Hair that winds round the brush roller of a robot vacuum must be stripped at the mouth of the air duct, so that the suction takes it away. From the roller's axis, in mm, the ABS housing offers a recess 54.2 wide, reaching from 7.6 behind the axis to 0.6 ahead, its ceiling 27 above and 0.5 deep; the roller below turns at 1,350 rpm with bristles to radius 20 and rubber vanes to radius 19, and the comb should reach 1.5 into the bristles. A jam can bring 0.2 N m; dust, grit and some damp are normal, and one comb per robot makes 200,000 a year.

The housing is ABS, so an ABS comb can be welded into its recess. As a separate moulding the teeth point straight out of the mould.

The back is a plate of 54 × 8 × 1.6 mm. Thirteen round teeth stand on it, 4 mm apart, set in a shallow V with the middle one nearest the roller's axis. They are Ø3.2 at the root and taper by 5° a side to about 1.9 mm, which draws easily and lets hair slip off the tips. Between neighbours this leaves 0.8 mm at the roots and 2.1 mm at the tips.

Each tooth ends 18.5 mm from the axis, whatever its place in the V. That is 1.5 mm into the bristles and 0.5 mm into the soft vanes.

A jam of 0.2 N m is 11 N at the tips. Because the teeth taper, the stress peaks not at the root but nearer the tip. With roots of Ø2.4 the peak would lie about 3 mm from the tip, where the outermost teeth would be only Ø1.6. On a single one of these, 11 N × 3.1 mm / 0.41 mm³ is 83 MPa, twice the 40 MPa or so at which ABS yields. Shared by two it would be 41 MPa, still too much. A tangle normally spans several teeth, but a narrow one could break them. Hence the roots of Ø3.2: a single tooth takes the whole jam at 11 N × 5.35 mm / 2.17 mm³ = 27 MPa, which holds. The root itself bears almost as much, 11 N × 7.6 mm / 3.22 mm³ = 26 MPa, so a fillet of 0.3 mm spares it a sharp corner. This still needs a jam test.

The model, in FreeCAD:

```python
"""Comb. The roller's axis runs along x, at y = 30 and z = 20; +y is ahead and +z is up."""

import math
import FreeCAD as App
import Part
from FreeCAD import Vector

ROLLER_Y = 30
ROLLER_D = 40
ROLLER_Z = ROLLER_D / 2
THROAT = (-25, 35)
COMB_Z = (45.4, 47)
COMB_DIP = 1.5


def tan(angle):
    return math.tan(math.radians(angle))


def post(at, d, z0, z1, draft):
    """A round pad."""
    high = abs(z1 - z0)
    return Part.makeCone(d / 2, d / 2 - high * tan(draft), high, Vector(*at, z0), Vector(0, 0, z1 - z0))


def comb_back():
    x0, x1 = THROAT[0] + 3, THROAT[1] - 3
    y0, y1 = ROLLER_Y - 7.5, ROLLER_Y + 0.5
    box = Part.makeBox(x1 - x0, y1 - y0, COMB_Z[1] - COMB_Z[0], Vector(x0, y0, COMB_Z[0]))
    return box.makeFillet(1, [e for e in box.Edges if e.BoundBox.ZLength > 1])


def comb_teeth():
    return [(sum(THROAT) / 2 + 4 * k, ROLLER_Y - 2 - abs(k) * 0.5) for k in range(-6, 7)]


teeth = [post((x, y), 3.2, COMB_Z[0], ROLLER_Z + math.sqrt((ROLLER_D / 2 - COMB_DIP) ** 2 - (ROLLER_Y - y) ** 2), 5) for x, y in comb_teeth()]  # each can take a whole jam
comb = comb_back().multiFuse(teeth).removeSplitter()
roots = [e for e in comb.Edges if isinstance(e.Curve, Part.Circle) and e.Curve.Radius > 1.5]
comb = comb.makeFillet(0.3, roots)  # the teeth's roots

result = comb
Part.show(result)
```
